This housing roofs a benchtop polisher's motor and electrics, and carries its wet basin and two rocking arm posts. From the plate's axis, front at −y and heights from the base's top, M6 screws come up through the base at (±199, −212), (±199, 60), (−199, 250) and (199, 335); the motor reaches 162 mm; the basin hangs at the axis, 391 mm across its wall, sealed by 6 mm sponge cord under an overhanging rim; post units 46 mm across, with 22 mm collars, hang at (−171, −149) and (171, 149) on four M4 screws in a 26 mm square; a G1 drain fitting leaves rearward at (−179, 336), 34 mm up; and panels of 350 × 108, 155 × 72 and 300 × 130 mm close the front, right and rear. Two 6 mm dowels stand 9 mm out of the base at (−199, −80) and (199, 230), and an M5 screw at (199, 370) earths the housing. Water fittings of 20 mm pass through the deck at (−163, 175) and the right wall at y = 30, 72 mm up; a 20 mm socket sits in that wall at y = −15, 74 mm up, between two M3 screws 32 mm apart, one above the other. Slurry at pH 10 may splash it, the bench allows 600 × 800 mm, and 120 a year are needed at 12 kg or less.

Weight and quantity settle the process. I estimate this shape near 10 kg in A356, to be weighed; iron would be about 27 kg. Die-casting tools of this size would be spread over too few machines, so it is sand cast, with 8 mm walls and 2° draft. One core forms the inside and the three panel windows.

The deck's top is 177 mm above the base, which leaves 7 mm between its underside and the motor. Round the basin's opening stands an upstand 3.5 mm high, under the basin's rim, so water on the deck cannot run in to the electrics. Its 399 mm bore squeezes the 6 mm cord to (399 − 391) / 2 = 4 mm.

Bosses under the deck are spot-faced 48 mm wide, to seat the post units flat. Six lugs hold 16 mm of M6 thread each, and a boss about 17 mm thick takes the G1 thread. The casting is painted against slurry, but the earth lug's top stays bare for the earth wire's ring.

The part in build123d (millimetres):

```python
"""Housing. The plate's axis is x = y = 0; heights are over the bench, and the base's top is at z = 94."""

import math
from build123d import *

HALF_WIDTH = 222
FRONT, REAR = -289, 411
BASE_TOP, CREASE, DECK = 94, 140, 271
NOTCH_X, NOTCH_Y = -150, 336  # the rear left corner is cut back for the drain
DRAFT, SLOPE = 2, 22
WALL = 8
CORNER_R, NOTCH_R, CREASE_R, DECK_R, HEM_R = 19, 8, 26, 8, 2
LUGS = [(-199, -212), (199, -212), (-199, 60), (199, 60), (-199, 250), (199, 335)]
LUG_D, LUG_H, LUG_TAPPED, CAST_FILLET = 22, 24, 16, 3
DOWELS, EARTH_LUG = [(-199, -80), (199, 230)], (199, 370)
DOWEL_SOCKET = (6.1, 10)
POST_BOSS, POST_SPOT_FACE = (56, 12), 48  # the deck is so thick round the posts
UPSTAND_BORE_R, UPSTAND_R, UPSTAND_H, UPSTAND_FILLET, UPSTAND_LEAD_IN = 199.5, 202, 3.5, 2, 0.5  # round the deck's opening, under the basin's rim
RIM_SEAL_LOW = 267.5
PANEL_AT = (10, 72.5)
PANEL_SCREWS = (170, 98, 3, 2)
PANEL_WINDOW = (322, 84)
SWITCH_AT = (-120, 169)
SWITCH_SCREWS = (145, 62, 2, 2)
SWITCH_WINDOW = (132, 52)
SOCKET_AT = (-15, 168)
SOCKET_SCREWS = 32
WATER_AT = (30, 166)
REAR_AT = (35, 184)
REAR_SCREWS = (96, 118, 4, 2)
REAR_WINDOW, WINDOW_R, FITTING_HOLE = (272, 102), 8, 20.5
DECK_HOLE_R = 197
POST_X = -171
POST_Y = -149
POST_COLLAR_D = 22
DECK_SCREWS = (26, 26, 2, 2)
G1 = 33.249
HOSE_AT = (-163, 175)
OUTLET_X = -179
OUTLET_Z = 128
OUTLET_SEAT = NOTCH_Y
OUTLET_COLLAR = (40, 8, 36)
PORT_BOSS = (44, 18)
CLEAR = {3: 3.4, 4: 4.5, 5: 5.5, 6: 6.6, 8: 9}
PITCH = {3: 0.5, 4: 0.7, 5: 0.8, 6: 1, 8: 1.25, 10: 1.5}
CORE = {3: 2.5, 4: 3.3, 5: 4.2, 6: 5, 8: 6.8, 10: 8.5}
DOWN = (Align.CENTER, Align.CENTER, Align.MAX)
CUT = Mode.SUBTRACT
FLIP = Rot(180, 0, 0)


def sin(degrees):
    return math.sin(math.radians(degrees))


def cos(degrees):
    return math.cos(math.radians(degrees))


def lean(z):
    """How far the housing's walls have drawn in at this height."""
    return (z - BASE_TOP) * math.tan(math.radians(DRAFT))


def right_wall(y, z):
    return Plane((HALF_WIDTH - lean(z), y, z), (0, 1, 0), (cos(DRAFT), 0, sin(DRAFT))).location


FRONT_SLOPE = Plane((0, FRONT + lean(CREASE), CREASE), (1, 0, 0), (0, -cos(SLOPE), sin(SLOPE)))
ON_FRONT = FRONT_SLOPE.location * Pos(*PANEL_AT)
ON_SWITCHES, ON_SOCKET, ON_WATER = right_wall(*SWITCH_AT), right_wall(*SOCKET_AT), right_wall(*WATER_AT)
ON_REAR = Plane((REAR_AT[0], REAR - lean(REAR_AT[1]), REAR_AT[1]), (-1, 0, 0), (0, cos(DRAFT), sin(DRAFT))).location
ON_OUTLET = Pos(OUTLET_X, OUTLET_SEAT, OUTLET_Z) * Rot(-90, 0, 0)
WINDOWS = [(ON_FRONT, PANEL_WINDOW, PANEL_SCREWS, 4), (ON_SWITCHES, SWITCH_WINDOW, SWITCH_SCREWS, 3), (ON_REAR, REAR_WINDOW, REAR_SCREWS, 4)]
BULKHEADS = [ON_WATER, Pos(*HOSE_AT, DECK)]
POSTS = [Rot(0, 0, turn) * Pos(POST_X, POST_Y) for turn in (0, 180)]
ON_EARTH_LUG = Pos(*EARTH_LUG, BASE_TOP + LUG_H)


def section(*points):
    """Half section of a round piece: (radius, height), or (radius, height, rounding)."""
    with BuildSketch() as half:
        Polygon(*[point[:2] for point in points], align=None)
        for r, z, rounding in (point for point in points if len(point) == 3):
            fillet(half.vertices().sort_by_distance((r, z, 0))[0], rounding)
    return Plane.XZ * half.sketch


def plan(z, inset, radius, round_front=True):
    """The machine's outline from above, drawn in by inset."""
    x, front, rear, notch_x, notch_y = HALF_WIDTH - inset, FRONT + inset, REAR - inset, NOTCH_X + inset, NOTCH_Y - inset
    with BuildSketch(Plane.XY.offset(z)) as outline:
        Polygon((-x, front), (x, front), (x, rear), (notch_x, rear), (notch_x, notch_y), (-x, notch_y), align=None)
        inner, *outer = outline.vertices().sort_by_distance((notch_x, notch_y, 0))
        fillet([corner for corner in outer if round_front or corner.Y > 0], radius)
        fillet(outline.vertices().sort_by_distance(inner)[0], NOTCH_R + inset)
    return outline.sketch


def housing_form(inset, deck_radius):
    """The housing's outside, or with an inset the room in it."""
    slope = FRONT_SLOPE.offset(-inset)
    with BuildPart() as form:
        extrude(plan(BASE_TOP, inset, CORNER_R + 3 - inset, round_front=False), DECK - inset - BASE_TOP, taper=DRAFT)
        split(bisect_by=slope, keep=Keep.BOTTOM)
        fillet(form.edges().filter_by(Axis.X).sort_by_distance(slope.origin)[0], CREASE_R - inset)
        fillet([edge for edge in form.edges() if edge.center().Y < FRONT / 2 and abs(edge.tangent_at(0.5).Z) > 0.5], CORNER_R - inset)
        fillet(form.faces().sort_by(Axis.Z)[-1].edges(), deck_radius)
    return form.part


def tapped(d, depth):
    """A blind tapped hole, down from z = 0, drilled three pitches deeper."""
    floor = -depth - 3 * PITCH[d]
    with BuildPart() as hole:
        revolve(section((0, 0), (d / 2, 0), (d / 2, -depth), (CORE[d] / 2, -depth), (CORE[d] / 2, floor), (0, floor - 0.3 * CORE[d])), Axis.Z)
    return hole.part


def drilled(d, depth):
    """A blind hole, down from z = 0, that ends in the drill's point."""
    with BuildPart() as hole:
        revolve(section((0, 0), (d / 2, 0), (d / 2, -depth), (0, -depth - 0.3 * d)), Axis.Z)
    return hole.part


def sunk(d, depth):
    """A clearance hole, down from z = 0, countersunk for ISO 10642."""
    head, r = 1.12 * d, CLEAR[d] / 2
    with BuildPart() as hole:
        revolve(section((0, 0), (head, 0), (r, r - head), (r, -depth), (0, -depth)), Axis.Z)
    return hole.part


def housing_room():
    """The room in the housing, less its lugs and bosses."""
    with BuildPart() as room:
        add(housing_form(WALL, 4))
        for x, y in (*LUGS, *DOWELS, EARTH_LUG):
            with BuildPart(mode=Mode.PRIVATE) as lug:
                with BuildSketch(Plane.XY.offset(BASE_TOP)), Locations((x + math.copysign(LUG_D / 2, x), y)):
                    SlotCenterToCenter(LUG_D, LUG_D)
                extrude(amount=LUG_H, taper=DRAFT)
                fillet(lug.faces().sort_by(Axis.Z)[-1].edges(), 4)
            add(lug.part, mode=CUT)
            fillet([edge for edge in room.edges(Select.NEW) if edge.center().Z > BASE_TOP + 1], CAST_FILLET)
        for place, (d, height) in ((ON_OUTLET, PORT_BOSS), *[(post * Pos(0, 0, DECK), POST_BOSS) for post in POSTS]):
            with Locations(place):
                Cone(d / 2, d / 2 + height / 20, height, align=DOWN, mode=CUT)
            fillet(room.edges(Select.NEW), CAST_FILLET)
    return room.part


def housing_outside(height):
    """With a pad of this height on the deck; boring it leaves the upstand."""
    with BuildPart() as outside:
        add(housing_form(0, DECK_R))
        with BuildSketch(Plane.XY.offset(DECK)):
            Circle(UPSTAND_R)
        extrude(amount=height, taper=DRAFT)
        fillet(outside.edges().sort_by_distance((0, UPSTAND_R, DECK))[0], UPSTAND_FILLET)
    return outside.part


with BuildPart() as housing:
    add(housing_outside(UPSTAND_H))
    fillet(housing.faces().sort_by(Axis.Z)[0].edges(), HEM_R)
    add(housing_room(), mode=CUT)
    with Locations(*[Pos(x, y, BASE_TOP) * FLIP for x, y in LUGS]):
        add(tapped(6, LUG_TAPPED), mode=CUT)
    with Locations(*[Pos(x, y, BASE_TOP) * FLIP for x, y in DOWELS]):
        add(drilled(*DOWEL_SOCKET), mode=CUT)
    with Locations(ON_EARTH_LUG):  # tapped M5
        Cylinder(5 / 2, LUG_H, align=DOWN, mode=CUT)
    with Locations((0, 0, DECK)):  # the basin hangs here
        Cylinder(DECK_HOLE_R, POST_BOSS[1], align=DOWN, mode=CUT)
    with Locations((0, 0, DECK + UPSTAND_H)):  # the rim seal's seat
        Cylinder(UPSTAND_BORE_R, DECK + UPSTAND_H - RIM_SEAL_LOW, align=DOWN, mode=CUT)
        Cone(UPSTAND_BORE_R, UPSTAND_BORE_R + UPSTAND_LEAD_IN, UPSTAND_LEAD_IN, align=DOWN, mode=CUT)
    with Locations(*[post * Pos(0, 0, DECK) for post in POSTS]):
        Cylinder(POST_COLLAR_D / 2, WALL, align=DOWN, mode=CUT)
        with GridLocations(*DECK_SCREWS):
            add(sunk(4, WALL), mode=CUT)
        with Locations((0, 0, -WALL)):
            Cylinder(POST_SPOT_FACE / 2, POST_BOSS[1] - WALL, align=DOWN, mode=CUT)
    for place, window, screws, d in WINDOWS:
        with BuildSketch(place):
            RectangleRounded(*window, WINDOW_R)
            with GridLocations(*screws):
                Circle(d / 2)
        extrude(amount=-WALL - 1, mode=CUT)
    with Locations(*BULKHEADS, ON_SOCKET):
        Cylinder(FITTING_HOLE / 2, WALL + 1, align=DOWN, mode=CUT)
    with Locations(ON_SOCKET), GridLocations(0, SOCKET_SCREWS, 1, 2):
        Cylinder(3 / 2, WALL + 1, align=DOWN, mode=CUT)
    with Locations(ON_OUTLET):  # G1 drain port, countersunk for the outlet's collar
        Cylinder(G1 / 2, PORT_BOSS[1], align=DOWN, mode=CUT)
        Cone(0, OUTLET_COLLAR[0] / 2, OUTLET_COLLAR[0] / 2, align=DOWN, mode=CUT)

result = housing.part
```
